In a small worm drive, the worm's end bearing, 5 × 16 × 5 mm, sits flush with the face of an aluminium block and has to be kept from sliding out. The worm pushes it outward with up to 150 N, and only the outer ring may be touched, since the inner one turns. From the worm's axis, the face has two M3 threads at (6, 10) and (-6, -10) mm; a motor stands 19 mm from the axis on one side. Square to that side, the flat wall that the block is screwed against lies 14 mm from the axis, just past the thread at (6, 10). The drive is greased and closed in. Each robot has two drives, which makes 240 keepers a year.

A flat plate over the bearing is enough, laser cut from 2 mm aluminium and tumbled to take off the burr. It measures 22 by 27 mm, which covers both screws and stays clear of the motor. At 28 mm its edge would lie level with the wall, 14 mm from the axis, and the 0.2 mm of play round the screws could let it stand proud and hold the block off its seat. The 27 mm, centred on the large hole, leave a gap of 0.5 mm, of which the play can take 0.2.

The 12 mm hole decides whether it works. It leaves a 2 mm land on the 16 mm outer ring all round, and stays well clear of the inner ring and the shaft's end.

Two screws on a diagonal hold opposite sides of the ring, so the plate can't tip. Each takes 75 N, 11.7 mm from the axis. Across the weakest section, with 10 mm of metal left beside the hole, that gives at most 75 × 11.7 / 6.7 = 131 MPa, against a yield of about 195.

The part in FreeCAD (millimetres):

```python
"""Bearing keeper, drawn in its place in the drive: the worm's axis runs along x at y = -26.1 and z = 0, and the block's face lies at x = -24."""

import FreeCAD as App
import Part
from FreeCAD import Vector

FORE = Vector(1, 0, 0)
BOTH = (1, -1)
CLEAR = {2.5: 2.9, 3: 3.4, 4: 4.5, 5: 5.5, 6: 6.6}

WORM_Y = -26.1
CRADLE_X = (17, 24)
WORM_PASSAGE = 12
KEEPER_T = 2
KEEPER_SEATS = [Vector(-CRADLE_X[1] - KEEPER_T, WORM_Y + s * 6, s * 10) for s in BOTH]


def holes(places, diameter, depth):
    return [Part.makeCylinder(diameter / 2, depth, p, FORE) for p in places]


part = Part.makeBox(KEEPER_T, 22, 27, Vector(-CRADLE_X[1] - KEEPER_T, WORM_Y - 22 / 2, -27 / 2))  # ends 0.5 short of the wall at z = 14
corners = [e for e in part.Edges if e.BoundBox.XLength > KEEPER_T / 2]
part = part.makeFillet(3, corners)

part = part.cut(holes([Vector(-CRADLE_X[1] - KEEPER_T, WORM_Y, 0)], WORM_PASSAGE, KEEPER_T))
part = part.cut(holes(KEEPER_SEATS, CLEAR[3], KEEPER_T))

result = part
Part.show(result)
```
